Coolant creeps up the spinning shaft of a pump that hangs in a tank. This part throws it off before it reaches the motor above. Heights are from the upper face of the tank's lid.
- Shaft: steel, 14 mm, upright, about 3,300 rpm. Its lower end tapers from 12.4 to 14 mm over 3 mm. The part goes on over that end and is pushed up to its place, and must then stay there by itself.
- Above: the pump's flange, whose underside is about 1 mm below the datum. The shaft passes it through an open 16 mm hole.
- Beside: fixed legs, the nearest 20.5 mm from the shaft's axis.
- Below: liquid as high as 25 mm under the datum.
- Emulsion or thin oil, 5 to 50 °C.
- 6,000 pumps a year, one in each.

NBR stands oil and emulsion, and it can stretch, so the ring needs no screw or groove. The bore is 13 mm on a 14 mm shaft, a stretch of 8%, and it grips over most of the ring's 8 mm height. A chamfer opens the upper end of the bore to 14.6 mm, where the shaft's 12.4 mm tip enters.

Liquid creeping up meets a hub about 20 mm across, then a sloping underside that leads it out to a thin rim, 30 mm across. At 3,300 rpm the rim pulls at it with 0.015 x 346² = 1,800 m/s², about 180 times gravity. The rim is also wider than the 16 mm hole above, so it shields the hole from splashes. It clears the nearest leg by 5.5 mm.

The ring sits 3 to 11 mm below the datum, which leaves 14 mm to the highest liquid. Its widest face is the flat top, so a compression mould parts there without undercuts.

The part in CadQuery (millimetres):

```python
"""Upper splash ring, the way up it runs. Height 0 is its lower face, 11 mm below the upper face of the tank's lid."""

import cadquery as cq

SPLASH_BORE = 13
SPLASH_LEAD = 0.8
FLINGER_R = 15
FLINGER_H = 8

bore = SPLASH_BORE / 2
ring = (
    cq.Workplane("XZ")
    .polyline([
        (bore, 0), (9.5, 0), (10, FLINGER_H - 3), (FLINGER_R, FLINGER_H - 1.5), (FLINGER_R, FLINGER_H),
        (bore + SPLASH_LEAD, FLINGER_H), (bore, FLINGER_H - SPLASH_LEAD),
    ])
    .close()
    .revolve(360, (0, 0, 0), (0, 1, 0))
    # the corner under the flinger, at radius 10
    .edges("%CIRCLE")
    .edges(cq.selectors.RadiusNthSelector(3))
    .fillet(1)
)

result = ring
```
